We need a coupling disc between a robot's roll reducer and its forearm. The forearm must come off without disturbing the reducer.

Distances run forward along the roll axis from the reducer's mounting seat. Angles run anticlockwise from the output's clocking hole, seen from the front.
- Reducer output: 62 diameter, face at 22, eight M4 threads on a 46 circle, a 4 mm clocking hole at radius 23, midway between two of them. The fixed case around it ends at 18.
- Forearm: a 116 bore whose floor meets the disc at 34. A 70 bore runs on through the floor, with room for screw heads. Its eight M5 screws lie on a 106 circle in four pairs, 8 degrees either side of each axis; a 4 mm dowel sits at radius 53, at 45 degrees.
- A 19 mm cable guide tube starts at the disc's centre, runs back through the reducer and turns with the forearm.

Peak torque is 74 N m. The disc also carries the forearm's weight, and its own counts at the shoulder. Yearly need: 400.

Weight at the elbow costs shoulder torque, so the disc is 6061-T6, turned from a sawn billet and then drilled.

It is 15 mm thick, from 19 to 34, which leaves 1 mm to the fixed case. A 62 mm recess, 3 mm deep, centres it on the output. That leaves 12 mm under the eight M4 screws. Tightened to about 4 kN each, they hold 8 x 4,000 x 0.15 x 0.023 = 110 N m by friction, against a peak of 74.

The rim is 0.15 mm under 116, so a large bore still slides on. The M5 holes are tapped right through, and the forearm can be unbolted from the front while the reducer stays closed.

Both dowel holes are reamed 0.02 mm tight, so pins stay in this part. The centre bore grips the guide tube with 0.09 mm of interference.

The part in build123d (millimetres):

```python
"""Roll hub."""

import math
from functools import cache
from types import SimpleNamespace as Sizes
from build123d import *

LEAD_IN = 0.5
PITCH = {3: 0.5, 4: 0.7, 5: 0.8, 6: 1, 8: 1.25, 10: 1.5, 12: 1.75, 16: 2}
CLEAR = {3: 3.4, 4: 4.5, 5: 5.5, 6: 6.6, 8: 9, 10: 11, 12: 13.5, 16: 18}
CORE = {3: 2.5, 4: 3.3, 5: 4.2, 6: 5, 8: 6.8, 10: 8.5, 12: 10.2, 16: 14}
DRILL_POINT = 0.3  # of the diameter, at 118 degrees
GRIP = 0.02
WIDE_SLIP = 0.15  # play of the widest spigots
SMALL_DOWEL = Sizes(d=4, length=12)
ROLL_GEAR = Sizes(rim=95, flange=(0, 8), circle=84, screws=12, back=(74, -25), front=(74, 18), output=62, face=22, out_circle=46, out_m=4, out_screws=8, dowel=SMALL_DOWEL, dowel_at=23, shaft=30, end=-45, bore=21)
ROLL_SEAT = -248
COLLAR_BACK = -267
COLLAR_CIRCLE = 106
HUB = 116
HUB_FRONT = -282
GUIDE_TUBE = 19
DOWN = (Align.CENTER, Align.CENTER, Align.MAX)
HERE = Location()


def polar(radius, angle):
    return radius * math.cos(math.radians(angle)), radius * math.sin(math.radians(angle))


def ring(place, circle, count, start=None):
    start = 180 / count if start is None else start
    return [place * Pos(*polar(circle / 2, start + 360 * k / count)) for k in range(count)]


def lifted(places, by):
    return [place * Pos(0, 0, by) for place in places]


def outline(corners):
    """A face through corners (x, y) or (x, y, radius)."""
    points, runs = [Vector(c[0], c[1]) for c in corners], []
    for k, corner in enumerate(corners):
        here, radius = points[k], corner[2] if len(corner) > 2 else 0
        back, on = (points[k - 1] - here).normalized(), (points[(k + 1) % len(points)] - here).normalized()
        half = math.radians(back.get_angle(on)) / 2
        reach = radius / math.tan(half)
        crown = here + (back + on).normalized() * (radius / math.sin(half) - radius) if radius else None
        runs.append((here + back * reach, crown, here + on * reach))
    edges = []
    for (start, crown, end), (following, _, _) in zip(runs, runs[1:] + runs[:1]):
        if crown is not None:
            edges.append(Edge.make_three_point_arc(start, crown, end))
        if (following - end).length > 1e-6:
            edges.append(Edge.make_line(end, following))
    face = Face(Wire(edges))
    return face if face.normal_at().Z > 0 else -face


def revolved(corners, place=HERE):
    """A body of revolution about the place's z, through corners (radius, z) or (radius, z, fillet)."""
    with BuildPart() as body:
        revolve(Plane.XZ * outline(corners), Axis.Z)
    return body.part.moved(place)


def stepped(start, outside, inside=()):
    """A turned section. outside, inside: (diameter, to z) from the start on. Every free corner is chamfered."""
    def side(steps):
        tops = [start, *(z for _, z in steps)]
        tapers = [0, *(0 < abs(a[0] - b[0]) < 0.2 for a, b in zip(steps, steps[1:]))]  # where only the fit changes
        return [point for (d, z), low, taper in zip(steps, tops, tapers) for point in ((d / 2, low + taper), (d / 2, z))]
    points, section = side(outside) + side(inside or [(0, outside[-1][1])])[::-1], []
    for k, point in enumerate(points):
        here = Vector(*point)
        back, on = Vector(*points[k - 1]) - here, Vector(*points[(k + 1) % len(points)]) - here
        if point[0] > 0 and on.cross(back).Z > 0 and on.dot(back) == 0:
            size = min(LEAD_IN, back.length * 0.3, on.length * 0.3)
            section += [(round(v.X, 3), round(v.Y, 3)) for v in (here + back.normalized() * size, here + on.normalized() * size)]
        else:
            section.append(point)
    return section


machined = []


def note(kind, what, places, **sizes):
    machined.append(Sizes(kind=kind, what=what, places=places, **sizes))


def turn(what, section):
    note("turn", what, [HERE], section=section)
    revolve(Plane.XZ * outline(section), Axis.Z)


def hollow(places, diameter, depth):
    with Locations(*places):
        Cylinder(diameter / 2, depth, align=DOWN, mode=Mode.SUBTRACT)


def drill(what, places, diameter, depth, reamed=False, blind=False):
    note("ream" if reamed else "drill", what, places, diameter=diameter, depth=depth, blind=blind)
    hollow(places, diameter, depth)
    if blind:
        pilot, deep = (round(diameter - 0.2, 1), depth + 1) if reamed else (diameter, depth)
        point = [(0, 0), (pilot / 2, 0), (pilot / 2, -deep), (0, -deep - DRILL_POINT * pilot)]
        add([revolved(point, place) for place in places], mode=Mode.SUBTRACT)


def tap(what, places, m, depth, through=False, pilot=0):
    pilot = pilot or depth + (0 if through else 2 * PITCH[m])
    note("tap", what, places, m=m, depth=depth, pilot=pilot, through=through)
    hollow(places, m, depth)
    if not through:
        hollow(places, CORE[m], pilot)


def output_dowel(gear, drive):
    return drive * Pos(gear.dowel_at, 0, gear.face)


def output_holes(gear, drive):
    return ring(drive * Pos(0, 0, gear.face), gear.out_circle, gear.out_screws)


def collar_holes(place):
    """In pairs near the axes, where a straight driver passes the head at the forearm's front end."""
    return ring(place, COLLAR_CIRCLE, 4, -8) + ring(place, COLLAR_CIRCLE, 4, 8)


COLLAR_DOWEL = Pos(*polar(COLLAR_CIRCLE / 2, 45), ROLL_SEAT - HUB_FRONT)


@cache
def make_roll_hub():
    back, front = ROLL_SEAT - COLLAR_BACK, ROLL_SEAT - HUB_FRONT
    with BuildPart() as hub:
        turn("hub", stepped(back, [(HUB - WIDE_SLIP, front)], [(ROLL_GEAR.output, ROLL_GEAR.face), (GUIDE_TUBE - 0.09, front)]))
        drill("output screws", lifted(output_holes(ROLL_GEAR, HERE), front - ROLL_GEAR.face), CLEAR[4], front - ROLL_GEAR.face)
        tap("collar", collar_holes(Pos(0, 0, front)), 5, front - back, through=True)
        drill("dowel of the output", lifted([output_dowel(ROLL_GEAR, HERE)], front - ROLL_GEAR.face), SMALL_DOWEL.d - GRIP, front - ROLL_GEAR.face, reamed=True)
        drill("dowel of the collar", [COLLAR_DOWEL], SMALL_DOWEL.d - GRIP, SMALL_DOWEL.length / 2, reamed=True, blind=True)
    return hub.part


result = make_roll_hub()
```
